The drive of a pneumatic slit valve for wafer tools is open at the front and back, and one cover design must close either side, to keep grease in and fingers away from a crossbar that moves with 1.6 kN. It lies in a recess 254 mm wide, 300 mm high and 2 mm deep, whose floor has four M3 threads: measured from the recess's lower edge and midline, two are 5.5 mm up and 97.5 mm to either side, and two are 296 mm up and 113 mm to either side. Nothing may stand proud of the recess, moving parts come within 2 mm of its floor from behind, the cover comes off for greasing and stays on during a bake at 150 °C, and the yearly need is 800.

This plate only shields, so it can be a flat blank. I laser cut it from 2 mm sheet, which fills the recess flush; at 800 a year a blanking die of this size would not pay. Brushed 304 stainless needs no paint that the 150 °C bake could harm.

- **Outline:** 253.4 x 299.4 mm with 2 mm corner radii. The gap of 0.3 mm all round lets the plate drop in and lift out for greasing.
- **No folds or ribs:** moving parts come within 2 mm of it, so the back stays plain.
- **Screw holes:** 3.6 mm, which gives each M3 screw 0.3 mm of play all round. The 90° countersinks are 6.3 mm wide, so a 5.5 mm head sits 0.4 mm below the face. They go 1.35 mm deep and leave 0.65 mm of sheet under the cone.
- **Both sides:** the holes are symmetrical about the midline, so the same plate fits front and back.

The part in CadQuery (millimetres):

```python
"""Cover. Y = 0 is 5 mm (SOLE) below the recess's lower edge, and x = 0 is the midline."""

import cadquery as cq

BOX_W = 266
BOX_H = 305
RIM, SOLE = 6, 5  # the frame's edge beside and below the covers
COVER_T, COVER_GAP, COVER_R = 2, 0.3, 2
COVER_TOP_SCREW, COVER_LOW_SCREW = (113, 301), (97.5, 10.5)
COVER_SCREWS = [(s * x, z) for x, z in (COVER_TOP_SCREW, COVER_LOW_SCREW) for s in (-1, 1)]
COVER_HOLE = 3.6
COVER_SINK = 6.3

cover = (
    cq.Workplane("XY")
    .center(0, (BOX_H + SOLE) / 2)
    .rect(BOX_W - 2 * (RIM + COVER_GAP), BOX_H - SOLE - 2 * COVER_GAP)
    .extrude(COVER_T)
    .edges("|Z")
    .fillet(COVER_R)
    .faces(">Z")
    .workplane(origin=(0, 0, COVER_T))
    .pushPoints(COVER_SCREWS)
    .cskHole(COVER_HOLE, COVER_SINK, 90)
)

result = cover
```
